Two axial fans, each 80 mm square and 25 mm deep, draw warm air out through a window of 162 × 76 mm with round ends in the upright side of a furnace's cap, and need a housing there that comes off from outside with the fans still in it. The fans sit 43 mm either side of the window's centre with M4 screws on a 71.5 mm square; the four outer screws reach threaded posts that stand 25.8 mm out from the cap, the four inner ones end in nuts behind the fans, and a guard 8 mm thick and 85.5 mm square covers each fan outside. The cap's side is 91 mm high, the housing with its guards may stand out 60 mm at most, fans and guards weigh 0.54 kg, and the housing needs an M4 earth stud; at two per furnace, 120 are needed a year.

The housing joins one window to two fans and must be quick to remove. A tray of 1.2 mm DC01, open toward the cap, does this in a single piece. It is laser-cut, bent along four edges and powder-coated. Its walls meet at the corners with 0.2 mm between them, so little air leaks in and no weld is needed.

The depth is 52 mm: 1.2 mm of sheet, 25 mm of fan and the posts' 25.8 mm. The outer screws then clamp guard, sheet and fan straight onto the posts, and the thin walls are not squeezed. The space behind the fans holds the inner screws' nuts and the wires. With the four outer screws out, those inner ones keep both fans in the box.

The face is 196 × 90 mm and fits the cap's 91 mm side. It has two 74 mm openings with 12 mm of metal between them, and eight 4.5 mm screw holes. The earth stud's hole is in the lower wall.

CAD program (CadQuery, mm):

```python
"""Fan box. z = 0 on the cap's side, z points outward and y is up. It comes off with its fans once the four outer screws of the guards are out."""

import cadquery as cq

SKIN_T = 1.2
SEAM = 0.2  # between the walls at the corners, which are not welded
CLEAR = {3: 3.4, 4: 4.5, 5: 5.5, 6: 6.6}
FAN_BOX_W = 196
FAN_BOX_H = 90
FAN_BOX_D = 52
FAN_PITCH = 86
FAN_HOLES = 71.5
FAN_BORE = 77
FAN_BOX_BOND = (0, 14)


def corners(size, at=(0, 0)):
    """The four places of a rectangular hole pattern."""
    return [(at[0] + i * size[0] / 2, at[1] + j * size[1] / 2) for i in (-1, 1) for j in (-1, 1)]


def channel(plane, half_width, half_length, t, r):
    """Sheet bent to a channel that is open towards z = 0; r is the inside radius."""
    outer = r + t
    bend = FAN_BOX_D - outer
    return (
        cq.Workplane(plane)
        .moveTo(half_width, 0)
        .vLineTo(bend)
        .tangentArcPoint((-outer, outer))
        .hLineTo(outer - half_width)
        .tangentArcPoint((-outer, -outer))
        .vLineTo(0)
        .hLine(t)
        .vLineTo(bend)
        .tangentArcPoint((r, r))
        .hLineTo(half_width - outer)
        .tangentArcPoint((r, -r))
        .vLineTo(0)
        .close()
        .extrude(half_length, both=True)
    )


FANS = [(-FAN_PITCH / 2, 0), (FAN_PITCH / 2, 0)]
FAN_NUTS, FAN_PILLARS = (corners((FAN_PITCH + k * FAN_HOLES, FAN_HOLES)) for k in (-1, 1))
FAN_SCREWS = FAN_NUTS + FAN_PILLARS

end, edge = FAN_BOX_W / 2, FAN_BOX_H / 2
lengthwise = channel("XZ", end, edge - 2 * SKIN_T, SKIN_T, SKIN_T)
crosswise = channel("YZ", edge, end - 2 * SKIN_T, SKIN_T, SKIN_T)

# past the bends the walls widen to close the corners
wall_h = FAN_BOX_D - 2.5 * SKIN_T
long_walls = (
    cq.Workplane("XY")
    .pushPoints([(0, side * (edge - SKIN_T / 2)) for side in (-1, 1)])
    .box(FAN_BOX_W, SKIN_T, wall_h, centered=(True, True, False))
)
end_walls = (
    cq.Workplane("XY")
    .pushPoints([(side * (end - SKIN_T / 2), 0) for side in (-1, 1)])
    .box(SKIN_T, FAN_BOX_H - 2 * (SKIN_T + SEAM), wall_h, centered=(True, True, False))
)
box = lengthwise.union(crosswise).union(long_walls).union(end_walls)

top = cq.Workplane("XY", origin=(0, 0, FAN_BOX_D))
box = box.copyWorkplane(top).pushPoints(FANS).circle((FAN_BORE - 3) / 2).cutBlind(-SKIN_T)
box = box.copyWorkplane(top).pushPoints(FAN_SCREWS).circle(CLEAR[4] / 2).cutBlind(-SKIN_T)
box = (
    box.copyWorkplane(cq.Workplane("XZ", origin=(0, -edge, 0)))
    .pushPoints([FAN_BOX_BOND])
    .circle(4 / 2)
    .cutBlind(-SKIN_T)  # earth stud
)

result = box
```
